- Loose shelf for a player in the open bay of a TV cabinet.
- Datum: middle of the bay, on the case's front plane. Sizes in mm.
- Bay walls at ±256.5; rear panel at 465 back.
- Stiles stand in front of the walls, with inner faces at ±231.5, back to 30. The opening is 440 high, and the shelf goes in through it.
- Four steel pins, 69 and 421 back, stand out 8.5 from the walls. Each has a collar 1.5 thick, which rises 1 above the pin's upper side.
- Load: 90 N (9.2 kg), with no more than 2 of sag.
- Only the front edge is seen closely. It gets a 1 mm edge band.
- The buyer moves it without tools.
- Heated room, dark-walnut look.
- 10,000 a year.

With 90 N spread over it, a 15 mm MDF board sags 5 × 90 × 509³ / (384 × 2500 × 120,900) = 0.51 mm. Even if creep trebles that, it stays under 2 mm, so the shelf needs no stiffener and no middle support.

It is a plain rectangle, 509 by 430 mm, cut on the beam saw from board faced with walnut paper. It has no holes, because its weight holds it on the pins.

The width leaves 2 mm at each wall. That clears the pins' 1.5 mm collars and also stops them from backing out. The banded front edge starts 32 mm back, just behind the stiles, and 2 mm stays free at the rear. To fit it, the buyer tilts one end up, passes it between the stiles and lays it flat.

The model, in CadQuery:

```python
"""Centre shelf, without its edge band.

The origin is at the middle of the banded front edge, on the underside, 32 mm behind the case's front plane.
"""

import cadquery as cq

BOARD = 15  # MDF, over its walnut paper
BAND = 1
REAR = 465  # from the case's front plane to the rear panel
BAY_W = 463
STILE_W = 25
SHELF_FRONT = 32
SHELF_PLAY = 2
DIVIDER_X = BAY_W / 2 + STILE_W
SHELF_W = 2 * (DIVIDER_X - SHELF_PLAY)

result = cq.Workplane("XY", origin=(0, BAND, 0)).box(
    SHELF_W, REAR - SHELF_FRONT - BAND - SHELF_PLAY, BOARD, centered=(True, False, False)
)
```
